Water and hydrogen leave an electrolyzer through an aluminium end plate that they must not touch. This part carries them through and takes the tube fitting.

Heights are from the live metal plate on which it seals, along the port's axis:
- The live plate has a 5 mm hole.
- An insulating film, 0.35 mm thick, has a 14 mm hole.
- The end plate runs from 0.35 to 11.85 mm. Its bore is 15.5 mm H7. A recess 20 × 16.2 mm, with 3.5 mm corners, opens toward the film; its floor is at 5.35 mm, and its depth of 5 mm is held within ±0.02 mm.
- Neighbouring bolts end at 21.35 mm. Their washers leave a radius of 8.2 mm. A spanner must pass over the bolts.
- Seal to the live plate: an O-ring, 6 × 2 mm, squeezed 15 to 30%.
- Fitting: G1/8, 8 mm of thread, sealing on a face at least 12 mm across, tightened to 3 N m.

Pressure is up to 30 bar at 70 °C. The part must not hold the clamped layers apart. 2,000 a year.

The liner must insulate, stand hot pure water and hold a thread, so it is PEEK, turned and tapped from rod.

A flange 19.5 mm across rests on the recess floor. Pressure inside the O-ring's seat pushes it there with about 77 mm² × 3 MPa = 230 N. Two milled flats, 16 mm apart, fit the 16.2 mm recess and take the fitting's torque.

The nose, 13 mm across, passes the film and stops 0.05 mm short of the live plate, so as not to hold the layers apart. Its ring seat is 1.45 mm deep. With the gap, the 2 mm cord is pressed to 1.5 mm, or 25%, whatever fitting is used. The nose's face and the ring seat's floor must be turned within ±0.03 mm of their places, 5.3 and 3.85 mm from the flange's shoulder: with the recess's ±0.02 mm, that uses up the 0.05 mm gap. Nothing is left for the film, whose thickness can vary by 10%, or 0.035 mm: with a thin film the nose can touch the live plate and hold the layers apart. As drawn, the part misses that need. `LINER_GAP` must become 0.1 mm, which puts the two faces 5.25 and 3.8 mm from the shoulder. At worst 0.015 mm of gap then remains. The 2 mm cord is then pressed to 1.55 mm, or 22.5%, and these limits keep it between 18 and 27%.

The body, 15.56 mm js8, is 0.06 mm larger than the bore, so it stays in place when pressed in. A short taper leads it in. Beyond the end plate it is 15 mm across, clears the washers, and ends level with the bolts. That gives the fitting a full sealing face and the spanner free room. The thread is 10 mm deep, and a 4.5 mm waterway leads on to the nose.

The part in CadQuery (millimetres):

```python
"""Port liner. The nose lies on z = 0, which is 0.05 above the live plate; the fitting screws into the other end at 3 N m."""

import cadquery as cq

END_T = 11.5
POCKET_DEPTH = 3
SHEET_T = 1
INSULATOR_T = 0.35
FRAME_T = 1.6  # a cell frame, one of the clamped layers
MEMBRANE_T = 0.2
BOLT_L = 40
PORT_D = 9.73
THREAD_L = 10
CORE_D = 8.8
CORE_L = 13
WATERWAY = 4.5
LINER_HOLE, LINER_TIGHT, LINER_D, LINER_LEAD = 15.5, 0.06, 15, 1
FLANGE_D, FLANGE_AF, NOSE_D, NOSE_H = 19.5, 16, 13, 0.5
RECESS_L = 20
RECESS_DEPTH = 5
RING_SEAT_D = 9.9
RING_SEAT_DEPTH = 1.45
LINER_GAP = 0.05  # to the live plate; must become 0.1, so that no liner holds the clamped layers apart when the film is thin
CELL_PITCH = SHEET_T + 2 * FRAME_T + MEMBRANE_T
CATHODE_AT = END_T + INSULATOR_T
BIPOLAR_AT = CATHODE_AT + CELL_PITCH
ANODE_AT = BIPOLAR_AT + CELL_PITCH
REAR_AT = ANODE_AT + SHEET_T + INSULATOR_T
DEPTH = REAR_AT + END_T
LINER_AT, FITTING_AT = ANODE_AT + SHEET_T + LINER_GAP, POCKET_DEPTH + BOLT_L
SHOULDER_H, TIGHT_H, LINER_L = REAR_AT + RECESS_DEPTH - LINER_AT, DEPTH - LINER_AT, FITTING_AT - LINER_AT

tight_r = (LINER_HOLE + LINER_TIGHT) / 2
liner = (
    cq.Workplane("XZ")
    .polyline([(0, 0), (NOSE_D / 2, 0), (NOSE_D / 2, NOSE_H), (FLANGE_D / 2, NOSE_H), (FLANGE_D / 2, SHOULDER_H),
               (tight_r, SHOULDER_H), (tight_r, TIGHT_H), (LINER_D / 2, TIGHT_H + LINER_LEAD),
               (LINER_D / 2, LINER_L), (0, LINER_L)])
    .close()
    .revolve(360, (0, 0, 0), (0, 1, 0))
    .intersect(cq.Workplane("XY").rect(RECESS_L, FLANGE_AF).extrude(LINER_L))
    .faces("<Z").workplane(origin=(0, 0, 0))
    .cboreHole(WATERWAY, RING_SEAT_D, RING_SEAT_DEPTH)
    .faces(">Z").workplane(origin=(0, 0, 0))
    .hole(CORE_D, CORE_L)
    .faces(">Z").workplane(origin=(0, 0, 0))
    .hole(PORT_D, THREAD_L)
)

result = liner
```
